This is the bottom of a breaker's welded steel frame, 598 wide, 3,000 a year; the whole breaker may weigh 150 kg. With x from the front of the truck's tray, it stands on four feet with necks of 19.8 at x 49.5 and 324.5, 280 off centre, carries both side walls, and meets the front at x -20 and the rear face at x 370, 22 above its underside. From below one must reach three poles, 210 apart, each with M10 screws and 20 mm washers at x 225 and 345, 50 to either side, and, with a spanner, a setting pin at x 284; the drive's M10 bolts, at x 60, 42 right and 22 left, need 1.5 of shift, an 8 mm rod with a spring of 10.5 standing round it passes at x 85, 12 left, a rocking finger 18 wide at x 160, which reaches from 4 right to 24.5 left, and wires at x 50, 160 right. Each pole's lever presses its lugs at x 226 down with 5.1 kN, shared with the deck above.

A flat sheet would bend between its feet. This one has a lip 22 high folded up at front and rear, which stiffens it and gives the front and the rear face an edge to join. It is 4 mm S235, laser-cut, and weighs about 7 kg; 8 mm would double that.

The openings follow the work done from below. Twelve holes of 22 pass the pole screws with their washers, and three windows of 66 x 90 give a spanner room at the setting pins. The rear row of holes ends only 6 from the lip's bend, which would pull them out of shape, so they are drilled after folding.

The drive's bolts have slots 3 longer than wide, so that it can be lined up before it is tightened. The rod's hole is 8.5, small enough for its spring to stand on the sheet. The finger has a window of 26 x 50, and the wires one of 40 x 70. The floor is powder coated with the welded frame.

The part in CadQuery (millimetres):

```python
"""Floor."""

import cadquery as cq

SIDES = (-1, 1)
CLEAR = {3: 3.4, 4: 4.5, 5: 5.5, 6: 6.6, 8: 9, 10: 11, 12: 13, 16: 17}
POLE_PITCH = 210
POLES = (-POLE_PITCH, 0, POLE_PITCH)
POLE_X = 285
TRAY_L = 370
TRAY_Z = 3
TRAY_H = 45
TRAY_TOP = TRAY_Z + TRAY_H
FOOT_XS = (49.5, 324.5)
FOOT_Y = 280
FOOT_H = 5
FEET = [(x, s * FOOT_Y) for s in SIDES for x in FOOT_XS]
FINGER_X = 160
WALL = 4
HALF_W = 299
FRONT_X = -20
FLOOR_Z = TRAY_TOP + FOOT_H
FLOOR_TOP = FLOOR_Z + WALL
LIP_Z = 75
WIRE_WAY = (50, -160)
INSERTS = [(a * 60, b * 50) for a in SIDES for b in SIDES]
POLE_BOLTS, BOLT_WAY = [(POLE_X + u, y + v) for y in POLES for u, v in INSERTS], 22
LEFT_IN = 50
RIGHT_IN = -70
MIDDLE_Y = (LEFT_IN + RIGHT_IN) / 2
TIE = 20
TIE_BOLT_YS = (MIDDLE_Y - 32, MIDDLE_Y + 32)
TIE_SHIM = 1
TIE_FLOAT = 3
PLATE_FOOT = FLOOR_TOP + TIE_SHIM
FLOOR_TIE = (60, PLATE_FOOT + TIE / 2)
BUTTON_YS = (12, -32)
PUSH_ROD_D = 8
BLOCK_BAR = (85, 125)
BLOCK_Y = BUTTON_YS[0]


def trough(front, rear, bottom, radius):
    """A full-width block from bottom up to the lips, its two lower long edges rounded."""
    return (
        cq.Workplane("XY")
        .box(rear - front, 2 * HALF_W, LIP_Z - FLOOR_Z - bottom, centered=(False, True, False))
        .translate((front, 0, bottom))
        .edges("|Y and <Z")
        .fillet(radius)
    )


def rounded_ways(points, length, width, radius):
    """Cutters for rounded rectangular openings through the floor."""
    return (
        cq.Workplane("XY")
        .pushPoints(points)
        .rect(length, width)
        .extrude(WALL)
        .edges("|Z")
        .fillet(radius)
    )


# the folded sheet, with an inside bend radius of WALL
floor = trough(FRONT_X, TRAY_L, 0, 2 * WALL).cut(
    trough(FRONT_X + WALL, TRAY_L - WALL, WALL, WALL)
)

floor = (
    floor
    .pushPoints(FEET).circle(10).cutBlind(WALL)
    .pushPoints(POLE_BOLTS).circle(BOLT_WAY / 2).cutBlind(WALL)
    .pushPoints([(BLOCK_BAR[0], BLOCK_Y)]).circle(PUSH_ROD_D / 2 + 0.25).cutBlind(WALL)
    .pushPoints([(FLOOR_TIE[0], y) for y in TIE_BOLT_YS])
    .slot2D(TIE_FLOAT + CLEAR[10], CLEAR[10]).cutBlind(WALL)
    .cut(rounded_ways([(POLE_X + 6, y) for y in POLES], 66, 90, 10))
    .cut(rounded_ways([(FINGER_X, 5)], 26, 50, 4))
    .cut(rounded_ways([WIRE_WAY], 40, 70, 10))  # the way for the truck's wires
)

result = floor
```
